- Hangs under a robot's sliding boom and ends its travel. One at each end: 40 a year.
- Datum: the lower face of a 3 mm foot plate under the boom. The plate has a 5.5 mm hole, with an M5 slot nut above it.
- A rubber buffer 20 mm across meets the peg 13 mm below the datum.
- An inductive switch 12 mm across looks at the peg from the front, its face 9.5 mm from the peg's axis. It sits 10 mm below the datum at one end of the travel and 43 mm at the other. It senses any metal within 4 mm.
- About 4 kg arrives at 0.3 m/s with the motor still pushing 75 N; allow 250 N in all.
- Only reachable from below. Paint mist.

The peg is both a stop and a target for the switch, so it has to be metal; free-cutting steel turns easily and takes the blows. Turned from 16 mm bright bar, it leaves 1.5 mm to the switch. Being round, it needs no alignment when its screw is tightened.

The lower switch reaches 43 + 6 = 49 mm below the plate, which sets the length at 52; the same peg then serves both ends.

A screw through the whole length would be long and springy. A 10 mm counterbore from below leaves a seat 17 mm thick, so an M5 × 25 reaches the slot nut. The buffer's axis, at 13 mm, falls within this thick part. The blow gives 250 × 13 = 3,250 N mm, and over the 7.5 mm radius inside the peg's chamfer the screw takes about 430 N.

Both ends have 0.5 mm chamfers, and paint keeps off rust.

The part in CadQuery (millimetres):

```python
"""Stop peg, drawn upside down: z = 0 is the end against the foot plate, and z points down."""

import cadquery as cq

CLEAR = {3: 3.4, 4: 4.5, 5: 5.5, 6: 6.6, 8: 9}  # clearance holes, ISO 273 medium
EDGE = 0.5  # chamfer on both ends
PEG_D = 16
PEG_L = 52
PEG_BORE = 10
PEG_SEAT = 17

peg = (
    cq.Workplane("XY")
    .circle(PEG_D / 2)
    .extrude(PEG_L)
    .edges("%CIRCLE")
    .chamfer(EDGE)
    .faces(">Z")
    .workplane()
    .cboreHole(CLEAR[5], PEG_BORE, PEG_L - PEG_SEAT)
)

result = peg
```
